- Rear wall of a mower's electrics box; carries the controls. The operator stands behind it and looks down.
- Datum: the outer lower rear edge of the box.
- End walls: inner faces 530 apart. The box's top rear edge lies 111.5 above the datum and 75.5 ahead.
- The lid laps 22 over the panel's top and is held there by two M6 bolts, 420 apart, 14 below that edge.
- Fittings: stop button, 22 thread, 40 head, 47 deep; push button, 19 thread; rocker, hole 20, for panels of 0.8–2.5; meter, body 59 × 27; charging socket, body 27 × 19, with two M3 screws 40 apart; toggle switch, 12 thread.
- The stop button gets struck by hand.
- Rain and dust outside.
- 400 a year.

An upright wall would hide the controls from someone standing. The panel rises 36 mm upright, then leans forward at 45° to the lid. That takes one bend in one laser-cut sheet.

The sheet is 2 mm S235. It resists a blow on the stop button, and the rocker's catches accept at most 2.5.

All six fittings sit in one row, 43 mm up the slope. The 40 mm stop head then clears the bend by 23 mm and the lid's flap by about 22. The stop is at one end, 97 mm from the next control, so a hand finds it without hitting another.

Holes have 0.2–0.5 mm of clearance, except the rocker's, which is cut to size. Two 8.7 mm holes near the top take clinch nuts for the lid. Cut edges are broken by 0.3 mm, except those of the round holes, which stay square.

The part in CadQuery (millimetres):

```python
"""Control panel, as it stands in the mower: z is up, the front lies toward -y, and x = 0 is midway between the end walls.
The datum, the box's outer lower rear edge, lies at y = 407, z = 416."""

import math
import cadquery as cq

SIDES = (1, -1)  # left, right
CLEAR = {3: 3.4, 4: 4.5, 5: 5.5, 6: 6.6, 8: 9, 10: 11, 16: 17.5}  # clearance holes, ISO 273
SKIN = 1.5  # hood, box and covers
EDGE_BREAK = 0.3  # cut edges that a hand meets are brushed off at the bench, before welding and coating
RAIL_X = 279
RAIL_D = 25
RAIL_TOP = 529
BOX_X = RAIL_X - RAIL_D / 2
BOX_REAR = 407
BOX_LOW = 416
BOX_KNEE = 452
PANEL_T = 2
BOX_TOP = RAIL_TOP - SKIN
SLOPE_L = (BOX_TOP - BOX_KNEE) * math.sqrt(2)
LID_BOLT_X = 210
LID_BOLT_IN = 14
PANEL_ROW = 43  # up the slope from its lower edge
PANEL_AT = {"stop": 238, "button": 141, "rocker": 68, "meter": -40, "socket": -176, "toggle": -234}
PANEL_HOLE = {"stop": 22.3, "button": 19.2, "rocker": 20, "toggle": 12.2}
METER_BODY = (59, 27, 18)
SOCKET_BODY, SOCKET_SCREWS = (27, 19, 16), 40
CLINCH_HOLE = 8.7

SLOPE = cq.Plane(origin=(0, BOX_REAR, BOX_KNEE), xDir=(-1, 0, 0), normal=(0, 1, 1))  # its y runs up the panel
BOX_IN = BOX_X - SKIN
BOX_CREST = BOX_REAR - BOX_TOP + BOX_KNEE
LID_REAR_BOLTS = [(s * LID_BOLT_X, SLOPE_L - LID_BOLT_IN) for s in SIDES]


def control_panel_blank():
    t = PANEL_T
    back = 2 * t * math.tan(math.radians(22.5))  # from the knee to the start of the bend; the inside radius is t
    rise = back / math.sqrt(2)
    inward = t / math.sqrt(2)
    panel = (
        cq.Workplane("YZ")
        .moveTo(BOX_REAR, BOX_LOW)
        .lineTo(BOX_REAR, BOX_KNEE - back)
        .tangentArcPoint((BOX_REAR - rise, BOX_KNEE + rise), relative=False)
        .lineTo(BOX_CREST + 1.5, BOX_TOP - 1.5)
        .lineTo(BOX_CREST + 1.5 - inward, BOX_TOP - 1.5 - inward)
        .lineTo(BOX_REAR - rise - inward, BOX_KNEE + rise - inward)
        .tangentArcPoint((BOX_REAR - t, BOX_KNEE - back), relative=False)
        .lineTo(BOX_REAR - t, BOX_LOW)
        .close()
        .extrude(BOX_IN, both=True)
        .copyWorkplane(cq.Workplane(SLOPE))
    )
    for name, d in PANEL_HOLE.items():
        panel = panel.pushPoints([(-PANEL_AT[name], PANEL_ROW)]).hole(d, t)
    return (
        panel
        .pushPoints([(-PANEL_AT["meter"], PANEL_ROW)])
        .rect(METER_BODY[0] + 0.4, METER_BODY[1] + 0.4)
        .cutBlind(-t)
        .pushPoints([(-PANEL_AT["socket"], PANEL_ROW)])
        .rect(SOCKET_BODY[0] + 0.5, SOCKET_BODY[1] + 0.5)
        .cutBlind(-t)
        .pushPoints([(-PANEL_AT["socket"] + s * SOCKET_SCREWS / 2, PANEL_ROW) for s in SIDES])
        .hole(CLEAR[3], t)
        .pushPoints(LID_REAR_BOLTS)
        .hole(CLINCH_HOLE, t)
    )


def through(edge):
    return math.isclose(edge.Length(), PANEL_T, abs_tol=0.01)


blank = control_panel_blank()
cuts = blank.faces("%PLANE").filter(lambda face: any(map(through, face.Edges())))

result = cuts.edges().filter(lambda edge: not through(edge)).chamfer(EDGE_BREAK)
```
